Each wheel of a small mine robot swings on an arm. This part is the arm's main member, between the hinge at the body and the wheel's carrier frame.

- At one end it is welded to a hinge sleeve, Ø25.4, that lies across it.
- At the other it is welded to a cross tube, also Ø25.4 and parallel to the sleeve. The two axes are 335.5 mm apart.
- The wheel stands well outside the arm's plane. A 400 N knock therefore twists this part with 67 N m.
- Twist tilts the wheel, so stiffness counts as well as strength.
- It works in mud and mine water, and stones chip any paint.
- Four a year, welded in a jig.

Torsion governs, and a round tube is the best section for it. I take 25.4 × 2.1 mm in 304 stainless, which welds readily and needs no coating that stones could chip.

The polar moment is π/32 × (25.4⁴ − 21.2⁴) = 21,000 mm⁴, so 67 N m gives 41 MPa of shear. A 1.2 mm wall would survive too, at 64 MPa, but it would twist 1.6 times as far.

Both ends are coped to a 12.7 mm radius, so that they sit round the sleeve and the cross tube and the weld runs on a close joint. Tubes of equal diameter would leave thin points at the tips of the cope. I saw the tube off 6 mm short of each axis, which removes them and makes it 323.5 mm long.

Welded all round to unpierced walls at both ends, the tube would have no vent: the hot gas inside could only escape through the last of the bead, and would leave a pinhole there. I therefore ask the cross tube's designer for a 4 mm hole through that tube's wall, drilled before welding, in the middle of the patch that this tube covers. That is 49 mm from the cross tube's end on the wheel's side. The gas then leaves through the tapped holes in the cross tube's end plugs, which stay open until their bolts go in, and no hole faces the mud.

The part in CadQuery (millimetres):

```python
"""Arm tube."""

import math
import cadquery as cq

TUBE_D = 25.4  # arm tubes
ARM_WALL = 2.1
AXLE_X = 560
TYRE_R = 200
CARRIER_UP = 15
CARRIER_BOLT = 54
HINGE_X = 172
HINGE_Z = 301
CROSS_X, CROSS_Z = AXLE_X - CARRIER_BOLT, TYRE_R + CARRIER_UP + CARRIER_BOLT  # the cross tube stands on the carrier's top corner
ARM_L = math.hypot(CROSS_X - HINGE_X, CROSS_Z - HINGE_Z)
COPE = 6  # a coped tube ends this far from the axis that it meets


def coped_tube(wall, length, *copes):
    """Along X, from the hinge's axis. Each cope fits a tube that crosses along Y."""
    tube = (
        cq.Workplane("YZ")
        .workplane(offset=COPE)
        .circle(TUBE_D / 2)
        .circle(TUBE_D / 2 - wall)
        .extrude(length - COPE)
    )
    crossing = (
        cq.Workplane("XZ")
        .pushPoints([(x, 0) for x in copes])
        .circle(TUBE_D / 2)
        .extrude(TUBE_D, both=True)
    )
    return tube.cut(crossing)


result = coped_tube(ARM_WALL, ARM_L - COPE, 0, ARM_L)
```
